A 10-inch operator terminal is carried on a round sleeve that grips a truck's mast. This part joins the terminal to the sleeve.

Requirements, measured from the terminal's centre:
- The terminal has the VESA 100 pattern: four M4 threads on a 100 mm square. It weighs 1.4 kg, is 270 mm wide and 205 mm high, and people press on it.
- The steel sleeve is Ø89 and stands upright behind the terminal, from 31 mm below its centre to 83 mm above.
- The terminal's screws must be reachable from behind with the sleeve in place.
- Nothing may show past the terminal's edges.
- 300 a year, indoor use.

The sleeve sits off-centre, mostly above the terminal's middle, and that sets the height. A plate 170 mm high reaches 85 mm up, 2 mm past the sleeve's top, so the sleeve touches it over its full length and can be welded there.

The width is 130 mm, which leaves 15 mm from the VESA holes to the edge and stays well behind the 270 mm terminal. The holes are Ø4.5 at ±50 mm. The sleeve's radius is 44.5 mm and its wall curves away from the plate, so a key reaches every screw from behind.

The plate is 4 mm S235, laser-cut flat with 8 mm corner radii. It needs no bend, because the sleeve stiffens its middle. Tumbling takes the sharp edges off before it is welded and coated.

The model, in build123d:

```python
"""Screen plate."""

from build123d import *

SIDES = (-1, 1)
CLEAR = {3: 3.4, 4: 4.5, 5: 5.5, 6: 6.6, 8: 9.0, 10: 11.0, 12: 13.5}
SCREEN_PLATE = (130, 4)
VESA = 100


def corners_of(origin, length, width):
    return [(origin[0] + a * length / 2, origin[1] + b * width / 2) for a in SIDES for b in SIDES]


def holes(d, points):
    """Round faces at these points."""
    return [Pos(*p) * Face(Wire.make_circle(d / 2)) for p in points]


with BuildPart() as part:
    with BuildSketch():
        RectangleRounded(SCREEN_PLATE[0], SCREEN_PLATE[0] + 40, 8)
        add(holes(CLEAR[4], corners_of((0, 0), VESA, VESA)), mode=Mode.SUBTRACT)  # VESA 100
    extrude(amount=SCREEN_PLATE[1])

result = part.part
```
